A hydraulic motor turns a log grapple through this pinion, which runs in grease, in both directions and with shocks, and is needed 200 times a year. It drives a ring of 66 teeth, module 4, 20° and profile shift −0.3, at 162 mm centres; measured up from the motor shaft's shoulder the ring's teeth reach from 15 to 45 mm, and the 25 mm shaft with its 8 × 7 key ends at 42. The tooth force is 9.4 kN along the pitch circle at the relief valve's setting, and the pinion must pass an 82.5 mm bore when the motor is fitted from below.

At 162 mm centres a 66-tooth ring of module 4 leaves 15 teeth for the pinion. Unshifted, 15 teeth would be undercut; a shift of +0.3 prevents that and, against the ring's −0.3, keeps the centres. The tips come to 70.4 mm, which passes the 82.5 bore.

The teeth are 28 mm wide. With a Lewis factor of 0.29, 9,400 / (28 × 4 × 0.29) gives 290 MPa at the root. With shocks both ways I want a hard flank over a tough core, so it is 16MnCr5, hobbed, case hardened and then ground in the bore.

A 15 mm hub lifts the teeth from the shaft's shoulder to the ring. At 40 mm it is smaller than the 52.4 mm root circle, so the hob runs out freely. The keyway lies under a tooth, where the rim is thickest.

CAD program (build123d, mm):

```python
"""Pinion."""

import math
from build123d import *

def polar(radius, angle):
    return radius * math.cos(math.radians(angle)), radius * math.sin(math.radians(angle))


LEAD = 1  # lead-in chamfer at the bore's lower end
MODULE = 4
PINION_TEETH = 15
SHIFT = 0.3
BACKLASH = 0.25
GEAR_W = 28
PINION_HUB_D = 40
PINION_HUB_L = 15
MOTOR_SHAFT = 25
KEY_W = 8
KEY_H = 7
KEY_SUNK = 4
KEYWAY_R = MOTOR_SHAFT / 2 + KEY_H - KEY_SUNK + 0.3
BOTTOM = (Align.CENTER, Align.CENTER, Align.MIN)


def bore_edges(part, d):
    return [e for e in part.edges().filter_by(GeomType.CIRCLE) if abs(e.radius - d / 2) < 1e-4]


def gear(teeth, shift, backlash):
    """Involute teeth of 20 degrees, one tooth on +x."""
    pitch, pressure = MODULE * teeth / 2, math.radians(20)
    base, tip, root = pitch * math.cos(pressure), pitch + MODULE * (1 + shift), pitch - MODULE * (1.25 - shift)
    involute = lambda r: math.tan(a := math.acos(min(base / r, 1))) - a
    thick = MODULE * (math.pi / 2 + 2 * shift * math.tan(pressure)) - backlash
    half = lambda r: math.degrees(thick / (2 * pitch) + involute(pitch) - involute(r))
    start = max(base, root)
    radii = [start + (tip - start) * f for f in ((0, 0.1, 0.3, 0.6, 1) if base > root else (0, 0.5, 1))]
    with BuildSketch() as sketch:
        with BuildLine():
            for k in range(teeth):
                middle, step = 360 * k / teeth, 360 / teeth
                for side in (-1, 1):
                    flank = [polar(r, middle + side * half(r)) for r in radii]
                    for i in range(0, len(flank) - 1, 2):
                        ThreePointArc(*flank[i : i + 3])
                    if base > root:
                        Line(polar(root, middle + side * half(start)), flank[0])
                ThreePointArc(*[polar(tip, middle + side * half(tip)) for side in (-1, 0, 1)])
                ThreePointArc(polar(root, middle + half(start)), polar(root, middle + step / 2), polar(root, middle + step - half(start)))
        make_face()
    return sketch.sketch


with BuildPart() as part:
    Cylinder(PINION_HUB_D / 2, PINION_HUB_L, align=BOTTOM)
    with BuildSketch(Plane.XY.offset(PINION_HUB_L)):
        add(gear(PINION_TEETH, SHIFT, BACKLASH))
    extrude(amount=GEAR_W)
    Hole(MOTOR_SHAFT / 2)
    chamfer(min(bore_edges(part, MOTOR_SHAFT), key=lambda e: e.center().Z), LEAD)
    Box(KEYWAY_R, KEY_W, PINION_HUB_L + GEAR_W, align=(Align.MIN, Align.CENTER, Align.MIN), mode=Mode.SUBTRACT)

result = part.part
```
